An adhesive heater hangs on the front of a robot's aluminium tool plate. This part stands between the two and must keep the plate cool. Datum: the heater's centreline, the plate's front face and the heater's underside.

- Heater: a flat 23 wide, 17 in front of the plate, up to 110 °C; the plate should stay near 40 °C.
- Four M4 screws come from behind the plate, through this part and into the heater: ±8 across, 25 and 60 up.
- Plate: M4 threads at ±33, 24 and 68 up.
- Connector box on the right, its inner face 40 from the centreline: M3 screws 8 in front of the plate, 42 and 58 up.
- The heater weighs about 0.8 kg and is jerked sideways at up to 23 m/s².
- 200 a year.

Heat decides the material. Phenolic laminate conducts about 0.3 W/mK, stands 110 °C and still takes threads. Over the heater's flat, 23 x 65 mm, the block passes 0.3·0.0015·70/0.017 = 1.9 W; the four steel screws can add up to about 7 W, but the plate can shed that. Aluminium here would simply join heater and plate.

I mill it from a block 80 x 65 x 17 mm. The 17 fills the gap, and half of 80 brings the right edge to the connector box, whose two M3 threads are tapped into that edge.

Four M4 screws hold it to the plate. Their heads sit in counterbores 4.4 mm deep. The heater's own screws pass through plain 4.5 mm holes. A sideways jerk pulls on them with about 0.8·23·33/16 = 38 N, so they have plenty in hand.

CAD program (CadQuery, mm):

```python
"""Heater holder. Keeps the jacket off the tool plate. y = 0 is its back."""

import cadquery as cq


def pair(half, middle=0):
    return (middle - half, middle + half)


PITCH = {3: 0.5, 4: 0.7, 5: 0.8, 6: 1, 8: 1.25, 12: 1.75}
CORE = {3: 2.5, 4: 3.3, 5: 4.2, 6: 5, 8: 6.8}
CLEAR = {3: 3.4, 4: 4.5, 5: 5.5, 6: 6.6, 8: 9, 12: 13}
SINK = {3: 6, 4: 8, 5: 10, 6: 11, 8: 14}  # counterbores for ISO 4762 heads
HEAD_SINK = {3: 3, 4: 4.4, 5: 5.4}
TOOL_T = 8
HEATER_AT = (40, -58, -218)  # middle of the heater's underside, from an origin on the back of the tool plate; only y is used here
JACKET_FLAT = 33
JACKET_SCREW_X = pair(8)
JACKET_SCREW_Z = (25, 60)
HOLDER_W, HOLDER_Z, HOLDER_SCREWS = 80, (10, 75), [(x, z) for x in pair(33) for z in (24, 68)]
HOLDER_T = -HEATER_AT[1] - TOOL_T - JACKET_FLAT
JUNCTION_Z = 50
JUNCTION_SCREWS = [(-8, z) for z in pair(8)]

front = cq.Workplane("XZ", origin=(0, -HOLDER_T, 0))
right = cq.Workplane("YZ", origin=(HOLDER_W / 2, 0, JUNCTION_Z))

holder = (
    cq.Workplane("XZ", origin=(0, 0, sum(HOLDER_Z) / 2))
    .rect(HOLDER_W, HOLDER_Z[1] - HOLDER_Z[0])
    .extrude(HOLDER_T)
    .edges("|Y")
    .fillet(2)
)
holder = (
    holder.copyWorkplane(front)
    .pushPoints(HOLDER_SCREWS)
    .cboreHole(CLEAR[4], SINK[4], HEAD_SINK[4])
    .pushPoints([(x, z) for x in JACKET_SCREW_X for z in JACKET_SCREW_Z])
    .hole(CLEAR[4])
)
# Blind threads, with the core drilled three pitches deeper.
holder = (
    holder.copyWorkplane(right)
    .pushPoints(JUNCTION_SCREWS)
    .hole(3, 10)
    .pushPoints(JUNCTION_SCREWS)
    .hole(CORE[3], 10 + 3 * PITCH[3])
)

result = holder
```
